Owners take this frame off by hand to free a floor robot's rollers. Datum: robot centre on the floor, y forward, mm. It lies under a deck at z 8.2, with 3.2 stubs, 5 long, at y −69, z 9.4, outward from x −83.2 and 46.8. The deck's front wall is at y 19.6 and slopes back above z 22.8; two 3.2 holes open downward at x −75 and 55, y 22.7. On the right a gear case begins at x 73.5, and its lug stands in front of that wall from x 63.5. The opening in the robot's floor ends at x ±93 and, in front, at y 29. Rollers 154 long about x −8 turn at y 2, z 13 (diameter 27.6) and y −32, z 19.2 (diameter 40). Their left bushes, 9.4 square at x −90, need holding up. It also carries the bin, 0.35 kg, with its floor at z 15, x −80 to 44, and stops it at y −56. Two 1.2 wire loops, 34 wide at x −42 and 26, cross the opening; they hang to z 4.4 and slope up at 30° in front. Sills are 5 high, and the deck can swing up 6° about y −78, z 23. 50,000 a year.

It has to come off without tools, so I mould it in ABS with its own fastenings. Two open hooks go over the stubs at the rear, and two clips snap over the deck's front wall. Each clip is 1.3 mm thick, stands about 10.7 mm free and bends 0.7 mm: 1.5 × 1.3 × 0.7/10.7² = 1.2 % strain, which ABS bears repeatedly. A notch at the front gives a finger its hold, and two pegs in the deck's holes fix the front sideways.

The frame is 2.2 mm thick with its underside at z 6, 1 mm above a 5 mm sill. The wire loops hang to z 4.4, so such a sill catches them by 0.6 mm: their sloping fronts ride up it, and the deck swings up to let them over. The frame's own front rises at 30° to ride over slightly higher ones.

Two arms run rearward with rails at z 14.95 for the bin, lowered at their ends as a lead-in, and a cross wall stops it. The frame lies under the front bush, and a small post reaches up to the rear one. The wire loops are glued into four bosses and two slots.

The part in CadQuery (millimetres):

```python
"""Brush guard. Closes the deck from below, keeps the rollers' bushes in and carries the bin on two rails. It hooks in at the rear and clips on at the front, and its ramp rides over sills."""

import math
import cadquery as cq

SHELL = 2.8
DRAFT, SHUT = 0.6, 3.2  # degrees: of a moulding's faces, and of those on which its mould shuts
GAP = 0.3  # play between mouldings that move
FLOOR = 15
BED = FLOOR + SHELL  # top of the chassis floor
SEAM_X = 44.3
DECK_X = 91.5
DECK_Z = 8.2
DECK_WALL = 2.2
HOOD_FRONT, HOOD_REAR, HOOD_KNEE, HOOD_SLOPE = 19.7, -55.7, 21.5, 32.5
BRISTLE = (-32, 19.2)
ROLLER_X = -8
ROLLER_L = 154
TUFT_PITCH = 8.5
WIRES = (-34, 34)
WIRE_D = 1.2
WIRE_W = 4 * TUFT_PITCH
WIRE_Y = (23.3, -52.3)
CASE_X = 73.5
GUARD_Z, GUARD_KNEE, GUARD_FRONT, GUARD_RAMP, GUARD_TAIL = 6, 14.5, 27.5, 30, 6  # its front rises at one angle, its rails at the other
GUARD_T, GUARD_OPENING, RAIL_END = DECK_Z - GUARD_Z, (-49.3, 16), -109
STUB, STUB_D, STUB_L = (-69, 9.4), 3.2, 5  # the guard's rear hooks go over these
GUARD_HEEL = STUB[0] + STUB_D / 2 + 0.2
CLIPS, CLIP_W, CLIP_T, CLIP_BARB, PEG_Y, FINGER_NOTCH = (-42, 31), 11, 1.3, 0.7, 22.7, (18, 5.5)  # at the guard's front
TONGUES = (-75, 55)
BIN_LEFT = -80.2
BIN_FRONT = -56
TRAY_Z = 26
LEAD_IN = (8, 3)


def lean(height, angle=DRAFT):
    return height * math.tan(math.radians(angle))


def step(point, length, angle):
    return point[0] + length * math.cos(math.radians(angle)), point[1] + length * math.sin(math.radians(angle))


def prism(x0, x1, y0, y1, z0, z1, draft=DRAFT):
    """A rectangle drawn from z0 to z1, narrowing toward z1."""
    plane = cq.Workplane("XY", origin=((x0 + x1) / 2, (y0 + y1) / 2, z0))
    return plane.rect(abs(x1 - x0), abs(y1 - y0)).extrude(z1 - z0, taper=draft)


def across(points, x0, x1):
    """A side view (y, z) drawn along x."""
    return cq.Workplane("YZ", origin=(x0, 0, 0)).polyline(points).close().extrude(x1 - x0)


def pins(points, d, z0, z1, draft=DRAFT):
    """Round pins from z0 to z1, narrowing toward z1."""
    return cq.Workplane("XY", origin=(0, 0, z0)).pushPoints(points).circle(d / 2).extrude(z1 - z0, taper=draft)


GUARD_PEGS = [(x, PEG_Y) for x in TONGUES]
STUBS = [(BIN_LEFT - 3, -1), (SEAM_X + 0.3 + DECK_WALL, 1)]  # the outer faces of the bin bay's walls, and the way that they face


def under_guard(above=0):
    """All that lies below the guard's underside, or below a face that far above it."""
    knee, heel = (GUARD_KNEE - lean(above, GUARD_RAMP / 2), GUARD_Z + above), (GUARD_HEEL, GUARD_Z + above)
    front, rear = step(knee, 40, GUARD_RAMP), step(heel, 70, 180 - GUARD_TAIL)
    return across([rear, heel, knee, front, (front[0], 0), (rear[0], 0)], -200, 200)


def ramp_z(y):
    """Height of the underside of the guard's ramp."""
    return GUARD_Z + lean(y - GUARD_KNEE, GUARD_RAMP)


def clip_shape(x, *profile):
    sides = prism(x - CLIP_W / 2, x + CLIP_W / 2, HOOD_FRONT - 15, HOOD_FRONT + 15, GUARD_Z, 30, SHUT)
    return across(profile, x - CLIP_W, x + CLIP_W).intersect(sides)


def clip_face():
    """The face of a clip toward the deck, from below its root to the tip of its barb, whose back lies at 45 degrees on the hood's knee."""
    y = HOOD_FRONT - lean(HOOD_KNEE - DECK_Z)
    z = HOOD_KNEE + DECK_WALL / math.cos(math.radians(HOOD_SLOPE)) - lean(y - HOOD_FRONT + DECK_WALL, HOOD_SLOPE)
    return [(y + 0.5, GUARD_Z), (y + GAP, z - GAP), (y - CLIP_BARB, z + CLIP_BARB)]


def guard_clip(x):
    """A lead-in of 30 degrees; the pair holds about 25 N, and lets go when a finger pulls at the notch."""
    root, throat, (y, z) = clip_face()
    return clip_shape(x, root, throat, (y, z), (y + 0.05, z + 0.5), (throat[0] + 0.2, z + 2.5), (throat[0] + CLIP_T - 0.1, z + 2.5), (root[0] + CLIP_T + 0.1, GUARD_Z))


def clip_notch(x):
    """The mould reaches up to the clip's barb through this."""
    face = clip_face()
    rear, top = GUARD_KNEE + 0.2, face[-1][1]
    return clip_shape(x, *face, (rear + lean(top - GUARD_Z, SHUT), top), (rear, GUARD_Z))


def hook_sides(x, side, rear=-100):
    return prism(x + side * 0.4, x + side * (STUB_L + 0.6), rear, 0, GUARD_Z, FLOOR, SHUT)


def guard_hook(x, side):
    """Open to the rear; it goes over a stub of the deck."""
    top, tip = STUB[1] + STUB_D / 2 + 0.05, STUB[0] - 0.9
    profile = [(GUARD_HEEL, DECK_Z), (GUARD_HEEL, top), (tip + 0.5, top), (tip, top + 0.5), (tip, top + 2.2), (GUARD_HEEL + 2.6, top + 2.2), (GUARD_HEEL + 2.7, DECK_Z)]
    hook = across(profile, x - 2 * STUB_L, x + 2 * STUB_L).edges("|X and >Z").edges(">Y").fillet(1)
    return hook.intersect(hook_sides(x, side))


left, right, back, rail_top = BIN_LEFT - 0.4, SEAM_X - 0.1, BIN_FRONT - 0.3, FLOOR - 0.05
wires = [ROLLER_X + x for x in WIRES]
tips = [(x + s * WIRE_W / 2, WIRE_Y[0]) for x in wires for s in (1, -1)]

opening = prism(ROLLER_X - ROLLER_L / 2 - 1, ROLLER_X + ROLLER_L / 2 + 0.6, *GUARD_OPENING, GUARD_Z, BED, 0).edges("|Z").fillet(1)
finger_notch = (
    prism(ROLLER_X - FINGER_NOTCH[0] / 2, ROLLER_X + FINGER_NOTCH[0] / 2, GUARD_FRONT - FINGER_NOTCH[1], GUARD_FRONT + FINGER_NOTCH[1], GUARD_Z, BED, 0)
    .edges("|Z").fillet(4)
)
guard = (
    cq.Workplane("XY", origin=(0, 0, GUARD_Z))
    .polyline([(CASE_X - GAP, HOOD_FRONT), (61, HOOD_FRONT), (61, GUARD_FRONT), (-DECK_X, GUARD_FRONT), (-DECK_X, GUARD_HEEL), (left, GUARD_HEEL), (left, RAIL_END), (left + 6.4, RAIL_END), (left + 6.4, back),
               (right - 6.4, back), (right - 6.4, RAIL_END), (right, RAIL_END), (right, GUARD_HEEL), (55, GUARD_HEEL), (63, HOOD_REAR), (CASE_X - GAP, HOOD_REAR)])
    .close()
    .extrude(BED - GUARD_Z)
    .edges("|Z and >Y").fillet(3)
    .edges("|Z")
    .filter(lambda e: abs(e.Center().y - GUARD_HEEL) < 0.1 and not left - 1 < e.Center().x < right + 1)
    .fillet(2)
    .cut(opening)
    .cut(finger_notch)
    .intersect(under_guard(GUARD_T))
)

guard = guard.union(prism(BIN_LEFT - 0.2, SEAM_X - 0.3, back, BIN_FRONT + 2.2, DECK_Z, TRAY_Z))  # the bin stops against this
rail = across([(0, 0), (0, rail_top), (RAIL_END + LEAD_IN[0], rail_top), (RAIL_END, rail_top - LEAD_IN[1]), (RAIL_END, 0)], -100, 100)
for x in (left + 4.4, right - 3.6):
    guard = guard.union(prism(x - 1, x + 1, RAIL_END + 3, BIN_FRONT, DECK_Z, FLOOR).intersect(rail))
guard = guard.union(prism(0.3 - DECK_X, 2.2 - DECK_X, BRISTLE[0] - 2.4, BRISTLE[0] + 1.4, DECK_Z, BRISTLE[1] - 4.8))  # holds up the bristle roller's bush
for stub in STUBS:
    guard = guard.union(guard_hook(*stub))
for x in CLIPS:
    guard = guard.cut(clip_notch(x)).union(guard_clip(x))

guard = (
    guard
    .union(pins(GUARD_PEGS, 3.1, ramp_z(PEG_Y) + 1, BED - 1.4, 6))
    .union(pins(tips, 4.6, DECK_Z, BED))
    .cut(under_guard())
    .cut(pins(tips, 2.6, GUARD_Z, ramp_z(WIRE_Y[0]) + 1))
    .cut(pins(tips, WIRE_D + 0.1, GUARD_Z, BED, 0))
    .cut(
        cq.Workplane("XY", origin=(0, 0, GUARD_Z))
        .pushPoints([(x, WIRE_Y[1] + 0.35) for x in wires])
        .rect(WIRE_W + 1.6, 2.3)
        .extrude(DECK_Z - GUARD_Z)
    )
)

result = guard
```
